Two jaws slide toward each other in an open channel, and chips would fall straight into the drive between them. Design the fixed bridge that shields it, 500 a year.

Take the middle of the body's top face as datum, X along the jaws. The channel is 68 mm wide in Y; the top face beside it reaches Y ±45.5. M4 threads, 4.8 mm deep, stand at Y ±39.7 and take countersunk screws with heads 7.5 mm across and 2.2 mm high. The jaws' inner aprons pass underneath, 0.2 mm below the datum. Their raised parts come in to X ±12 when closed. Top jaws and work begin 3.9 mm above the datum. The strip meets coolant, hot chips and brushes, but carries no clamping force.

The raised parts of the jaws leave 24 mm when closed. A strip 21 mm wide covers as much as it can and keeps 1.5 mm free on each side.

It is 2.6 mm thick. That is just enough to sink the 2.2 mm screw heads 0.3 mm under the surface, and it stays 1.3 mm below the work. The ends finish flush with the body's top face at Y ±45.5.

C45 is milled, hardened to 42 HRC so that chips and brushes mark it less, and blackened. The underside is ground, because the jaws pass only 0.2 mm below it. The long edges have 2.3 mm bevels and the ends 0.9 mm ones.

The part in FreeCAD (millimetres):

```python
"""Centre strip."""

import math

import FreeCAD as App
import Part
from FreeCAD import Vector

SIZE = 140
HEIGHT = 68.8
HALF = SIZE / 2
UPRIGHT, LEAN = 26.3, 30
BRIDGE_W, BRIDGE_T, BRIDGE_BEVEL, BRIDGE_SCREW_Y, BRIDGE_HOLE, BRIDGE_SINK = 21, 2.6, 2.3, 39.7, 4.5, 8.5
BRIDGE_END_BEVEL, BRIDGE_SINK_RIM = 0.9, 0.25


def side_y(z):
    """Half the body's width at height z of the leaning side."""
    return HALF - (z - UPRIGHT) * math.tan(math.radians(LEAN))


SIDES = (-1, 1)


def bevelled_profile(half, height, bevel):
    """Corners of a rectangle standing on 0, its two top corners bevelled."""
    return [
        (-half, 0),
        (half, 0),
        (half, height - bevel),
        (half - bevel, height),
        (-half + bevel, height),
        (-half, height - bevel),
        (-half, 0),
    ]


section = Part.makePolygon(
    [Vector(x, -HALF, z) for x, z in bevelled_profile(BRIDGE_W / 2, BRIDGE_T, BRIDGE_BEVEL)]
)
strip = Part.Face(section).extrude(Vector(0, SIZE, 0))

side = Part.makePolygon(
    [Vector(-BRIDGE_W, y, z) for y, z in bevelled_profile(side_y(HEIGHT), BRIDGE_T, BRIDGE_END_BEVEL)]
)
strip = strip.common(Part.Face(side).extrude(Vector(2 * BRIDGE_W, 0, 0)))

# 90 degree countersinks, with a short straight rim at the top
sink_depth = (BRIDGE_SINK - BRIDGE_HOLE) / 2
rim_z = BRIDGE_T - BRIDGE_SINK_RIM
for s in SIDES:
    y = s * BRIDGE_SCREW_Y
    strip = strip.cut(Part.makeCylinder(BRIDGE_HOLE / 2, BRIDGE_T + 2, Vector(0, y, -1)))
    strip = strip.cut(Part.makeCone(BRIDGE_HOLE / 2, BRIDGE_SINK / 2, sink_depth, Vector(0, y, rim_z - sink_depth)))
    strip = strip.cut(Part.makeCylinder(BRIDGE_SINK / 2, BRIDGE_SINK_RIM + 1, Vector(0, y, rim_z)))

result = strip
Part.show(result)
```
